What the operator sees of a cabinet switch, apart from its handle: a cover over the spring mechanism. Heights are from the housing's face, positions from its centre, in mm.

- It sits on a housing face 200 high. To the left another part begins at x -64.75.
- Mechanism plate: 112 x 188, front at height 53.4, with M4 threads at (11.7, 41.7) and (-11.7, 18.3).
- Four screw heads on that plate, with washers 10 in diameter, at (±42, ±62), up to height 57.2.
- The end of a pin 8 in diameter, which stands out of that plate at (0, -86), up to height 56.8.
- Shaft bush, 18 in diameter, at (0, 30), up to height 60.4.
- The handle's hub, 49 in diameter, turns about the shaft. Its steel plate starts at height 62.
- A locking bolt 8 in diameter turns with the handle, 18 from the shaft, from straight below to the right. Its tip is at height 54.
- A printed film, 120 x 190 x 0.5, lies flush in the front.
- The lever of a switch may be added at the left, at y 9.5, up to height 36.
- It must not spread a flame. 2,000 a year.

A deep box with bosses and slots, 2,000 times a year, suits injection moulding. Flame-retardant PC-ABS keeps a fire from spreading. Walls are 3 mm with 1° of draft.

It is 129 x 200 and 61 mm high, so the handle's plate turns 1 mm clear of it. The two screws sit 16.5 mm from the shaft, where the handle's hub hides them. Their bosses end 0.3 mm above the mechanism plate: tightening draws them down onto it, and that keeps the rim pressed to the housing. Four ribs inside locate the cover on the plate's sides.

A curved slot 10 mm wide follows the locking bolt through its quarter turn, and a 19.5 mm hole clears the bush. The recess for the film is 0.5 mm deep. On the left a slot runs up 36 mm from the rim, 9 mm wide there and 5.2 mm at its top; open at the rim, it needs no slide in the mould.

The part in FreeCAD (millimetres):

```python
"""Cover."""

import FreeCAD as App
import Part
from FreeCAD import Vector
from math import cos, radians, sin, tan

HEIGHT = 200
FACE = 230
DRAFT, SHUT_OFF = 0.5, 3  # on bosses, ribs and the openings in the front, and on the sides of the slot in the left wall
GAP = 0.3
CORNER = 1.5
SHAFT_Z, TURN = 30, 90
PLATE_W = 112
PLATE_T = 4
LINK_T = 5
PILLAR_Z = 62
BUSH_D = 18
BUSH_LIP = 1
TUBE_L = 36
AUX_AT = (-43, 9.5)
WELL = 221.5
REAR_CAM = WELL + PLATE_T + BUSH_LIP + GAP
FRONT_CAM = REAR_CAM + LINK_T + TUBE_L
DRIVER = FRONT_CAM + LINK_T + GAP
FRONT_PLATE = DRIVER + LINK_T + GAP + BUSH_LIP
COVER_W, COVER_FACE, COVER_WALL, COVER_DRAFT = 129, 291, 3, 1
LABEL_W = 120
LABEL_H = 190
FILM_T = 0.5
AUX_SLOT_W, AUX_SLOT_L = 9, 36
COVER_SCREW_R = 16.5
COVER_SEAT = 4
LOCK_R = 18
LOCK_D = 8


def corners(x, y):
    return [Vector(i * x, j * y, 0) for i in (-1, 1) for j in (-1, 1)]


def polar(r, angle):
    return Vector(r * cos(radians(angle)), r * sin(radians(angle)), 0)


def drafted(outline, z0, z1, draft=DRAFT):
    """The outline at z0, drawn to z1 and narrowing by the draft."""
    inset = abs(z1 - z0) * tan(radians(draft))
    return Part.makeLoft([outline(z0, 0), outline(z1, inset)], True, True)


def prism(w, h, z0, z1, r=CORNER, draft=DRAFT):
    def outline(z, inset):
        x, y = w / 2 - r, h / 2 - r
        centres = [(x, y), (-x, y), (-x, -y), (x, -y)]
        arcs = [
            Part.makeCircle(r - inset, Vector(cx, cy, z), Vector(0, 0, 1), 90 * i, 90 * (i + 1))
            for i, (cx, cy) in enumerate(centres)
        ]
        edges = []
        for arc, following in zip(arcs, arcs[1:] + arcs[:1]):
            edges += [arc, Part.makeLine(arc.Vertexes[-1].Point, following.Vertexes[0].Point)]
        return Part.Wire(edges)

    return drafted(outline, z0, z1, draft)


def peg(d, z0, z1, draft=DRAFT):
    length = abs(z1 - z0)
    direction = Vector(0, 0, 1 if z1 > z0 else -1)
    return Part.makeCone(d / 2, d / 2 - length * tan(radians(draft)), length, Vector(0, 0, z0), direction)


SHAFT = Vector(0, SHAFT_Z, 0)
COVER_SCREWS = [SHAFT + polar(COVER_SCREW_R, 45), SHAFT + polar(COVER_SCREW_R, 225)]


def track(z, inset):
    """The track of the lock bolt's tip."""
    centre = SHAFT + Vector(0, 0, z)
    start, end = -90, -90 + TURN
    middle = (start + end) / 2
    r = LOCK_D / 2 + 1 - inset
    outer = [centre + polar(LOCK_R + r, a) for a in (start, middle, end)]
    inner = [centre + polar(LOCK_R - r, a) for a in (end, middle, start)]
    end_tip = centre + polar(LOCK_R, end) + polar(r, end + 90)
    start_tip = centre + polar(LOCK_R, start) + polar(r, start - 90)
    arcs = [
        Part.Arc(*outer),
        Part.Arc(outer[2], end_tip, inner[0]),
        Part.Arc(*inner),
        Part.Arc(inner[2], start_tip, outer[0]),
    ]
    return Part.Wire([arc.toShape() for arc in arcs])


def aux_slot():
    """The lever of an add-on auxiliary switch reaches in here."""
    slot = prism(4 * COVER_WALL, AUX_SLOT_W, 0, AUX_SLOT_L, 2.2, SHUT_OFF)
    return slot.translated(Vector(-COVER_W / 2 + 1, AUX_AT[1], 0))


depth, plate = COVER_FACE - FACE, FRONT_PLATE + PLATE_T - FACE
ceiling = depth - FILM_T - COVER_WALL

cover = prism(COVER_W, HEIGHT, 0, depth, 3, COVER_DRAFT)
cover = cover.makeFillet(1.2, [e for e in cover.Edges if abs(e.CenterOfMass.z - depth) < GAP])
cover = cover.cut(prism(COVER_W - 2 * COVER_WALL, HEIGHT - 2 * COVER_WALL, 0, ceiling, 2.5, COVER_DRAFT))
cover = cover.makeFillet(1, [e for e in cover.Edges if abs(e.CenterOfMass.z - ceiling) < GAP])
cover = cover.cut(prism(LABEL_W + 0.6, LABEL_H + 0.6, depth, depth - FILM_T))

rib = prism(6, 2, ceiling, plate - 2 * PLATE_T, 0.4)  # ribs that locate it on the front plate
for at in corners(PLATE_W / 2 + 3.3, PILLAR_Z):
    cover = cover.fuse(rib.translated(at))

for at in COVER_SCREWS:
    # the screws draw these down onto the plate, which keeps the rim pressed
    cover = cover.fuse(peg(14, ceiling, plate + GAP).translated(at))
    cover = cover.cut(peg(9, depth, plate + COVER_SEAT).translated(at))
    cover = cover.cut(peg(4.6, depth, plate).translated(at))
cover = cover.removeSplitter()

cover = cover.cut(peg(BUSH_D + 1.5, depth, plate).translated(SHAFT))
cover = cover.cut(drafted(track, depth, plate))
cover = cover.cut(aux_slot())

result = cover.removeSplitter()
Part.show(result)
```
